The floor of a dispenser's overhanging housing carries a 384 x 130 controller board on ten M3 standoffs, a splash wall, a cable duct and a drip pan draining at x −515, y 194. From the machine's middle and front edge, it hangs under three arms with M4 threads at x −545, −16 and 545, y 30 and 130, whose legs, 10 thick, pass down from y 203 backward; the shell around it measures 1,197.6 x 347.6 inside and is screwed to it at the rear, 12 up, at x −400, −160, 140 and 400. A drive unit fills x −11 to 73, y 184 to 216, and enters 8 further right; twelve tubes pass at x 27, y 38 to 138, and cables and cooling air rise behind y 181, in the column on which the floor's rear lies. Mains runs in that column, so the floor is earthed by a pressed-in M4 stud at x 490, y 250, with its tag underneath. Sixty a year, indoors, with drips.

This is one large sheet with many openings, so it is laser-cut from 1.5 mm 5052, bent three times and powder coated. The outline leaves 0.6 mm to the shell at front and ends.

The front edge hangs free between the arms, so it gets a flange 20 high and 1,100 long. Two flanges at the rear, between the legs, do the same there. They also hold the M4 clinch nuts for the shell's screws.

The legs pass through slots 13 wide, open to the rear. The drive's window is 98 x 38: its own 84, the 8 mm of sideways entry and 6 of clearance. The tubes get a slot of 14 x 118.

Cables share a port of 220 x 16 with the air, and three more vents feed pumps and board. Wall and duct are screwed into clinch nuts and the board's standoffs are pressed in, so wall, duct and board are fitted from above. The earth stud is pressed into a hole of 4; round it the underside is masked from the powder, 10 across, so that the tag and its washers meet bare metal.

CAD program (CadQuery, mm):

```python
"""Housing floor."""

import math

import cadquery as cq

LENGTH = 1200
DEPTH = 350
HOOD_Z = 216
CORNER_R = 40
SKIN = 1.2
SHEET = 1.5
REAR_Y = DEPTH - SKIN  # inside of the rear wall
HEAD_X = 27
UPRIGHT_T, UPRIGHT_XS = 10, (-545, -16, 545)
LEG_Y = 203
ARM_SCREW_YS = (30, 130)
FLOOR_GAP, FLOOR_FLANGE = 0.6, 20
FLOOR_SCREW_XS, FLOOR_SCREW_Z = (-400, -160, 140, 400), HOOD_Z + 12
TUBE_SLOT = (HEAD_X, 88, 14, 118, 6)  # x, y, length, width, corner
PARTITION_X = 110
PARTITION_SCREW_YS = (40, 160, 330)
PARTITION_FOOT = 20
SLIDE_Y = 184
Z_PLATE_XS = (UPRIGHT_XS[1] + UPRIGHT_T / 2 - HEAD_X, 46)
Z_PLATE_ENTRY = 8
PAN_DRAIN = (-515, 194)
DRAIN_ROOM = 22
BOARD_X = 310
BOARD_Y = 275
BOARD_HOLES = [(x, y) for x in (-164, -55, 55, 160, 208) for y in (-59, 59)]
FLOOR_PORT = (398, 199, 220, 16, 6)  # cables and air pass here from the column
FLOOR_VENTS = [(-400, 222, 220, 20, 6), (-160, 222, 220, 20, 6), (195, 199, 130, 16, 6)]  # air for the pumps and the board
DUCT_X, DUCT_Y, DUCT, DUCT_SCREW_XS = -285, 280, (500, 84, 25), (-235, 235)
EARTH_X = 490
EARTH_Y = 250
COVER_HOLE = 4.8  # for M4 in bent and rolled covers
CLINCH_HOLE = {3: 4.2, 4: 5.4}
UP = (0, 0, 1)
BACK = (0, 1, 0)
FRONT = (0, -1, 0)


def about(centres, offsets):
    return [(x + u, y + v) for x, y in centres for u, v in offsets]


def plate(x, y, length, width):
    return cq.Workplane("XY").center(x, y).rect(length, width).extrude(SHEET)


def window(x, y, length, width, r):
    return plate(x, y, length, width).edges("|Z").fillet(r)


def holes(points, d):
    return cq.Workplane("XY").pushPoints(points).circle(d / 2).extrude(SHEET)


def flange(middle, out, up, length, height, t):
    """A square bend of inside radius t and its leg. middle: where the bend starts, on the sheet's outer face; the leg rises to height from that face."""
    side = cq.Plane(origin=middle, xDir=out, normal=cq.Vector(out).cross(cq.Vector(up)))
    s = math.sqrt(0.5)
    return (
        cq.Workplane(side)
        .moveTo(0, 0)
        .threePointArc((2 * t * s, 2 * t * (1 - s)), (2 * t, 2 * t))
        .lineTo(2 * t, height)
        .lineTo(t, height)
        .lineTo(t, 2 * t)
        .threePointArc((t * s, t * (2 - s)), (0, t))
        .close()
        .extrude(length / 2, both=True)
    )


ARM_SCREWS = [(x, y) for x in UPRIGHT_XS for y in ARM_SCREW_YS]
PARTITION_SCREWS = [(PARTITION_X + PARTITION_FOOT - 8, y) for y in PARTITION_SCREW_YS]
DUCT_SCREWS = [(DUCT_X + x, DUCT_Y - DUCT[1] / 2 + 7) for x in DUCT_SCREW_XS]
STANDOFFS = about([(BOARD_X, BOARD_Y)], BOARD_HOLES)

# Lies on the column and hangs under the uprights' arms
inset, bend = SKIN + FLOOR_GAP, 2 * SHEET
front = LENGTH - 2 * CORNER_R - 20
bays = [((a + b) / 2, b - a - UPRIGHT_T - 12) for a, b in zip(UPRIGHT_XS, UPRIGHT_XS[1:])]

floor = (
    window(0, DEPTH / 2, LENGTH - 2 * inset, DEPTH - 2 * inset, CORNER_R - inset)
    .cut(plate(0, inset, front + 4, 2 * bend))
    .cut(plate(0, REAR_Y, UPRIGHT_XS[2] - UPRIGHT_XS[0], 2 * bend))
)
for x in UPRIGHT_XS:
    floor = floor.cut(window(x, DEPTH, UPRIGHT_T + 3, 2 * (DEPTH - LEG_Y + 2), 1))
floor = floor.cut(
    window(
        HEAD_X + (sum(Z_PLATE_XS) + Z_PLATE_ENTRY) / 2,
        SLIDE_Y + 17,
        Z_PLATE_XS[1] - Z_PLATE_XS[0] + Z_PLATE_ENTRY + 6,
        38,
        1,
    )
)
for opening in (TUBE_SLOT, FLOOR_PORT, *FLOOR_VENTS):
    floor = floor.cut(window(*opening))
floor = (
    floor.cut(holes([PAN_DRAIN], DRAIN_ROOM))
    .cut(holes(ARM_SCREWS, COVER_HOLE))
    .cut(holes([(EARTH_X, EARTH_Y)], 4))
    .cut(holes(PARTITION_SCREWS + DUCT_SCREWS + STANDOFFS, CLINCH_HOLE[3]))
)

floor = floor.union(flange((0, inset + bend, 0), FRONT, UP, front, FLOOR_FLANGE, SHEET))
for x, length in bays:
    floor = floor.union(flange((x, REAR_Y - bend, 0), BACK, UP, length, FLOOR_FLANGE, SHEET))
floor = floor.cut(
    cq.Workplane("XZ", origin=(0, REAR_Y, 0))
    .pushPoints([(x, FLOOR_SCREW_Z - HOOD_Z) for x in FLOOR_SCREW_XS])
    .circle(CLINCH_HOLE[4] / 2)
    .extrude(SHEET)
)

result = floor
```
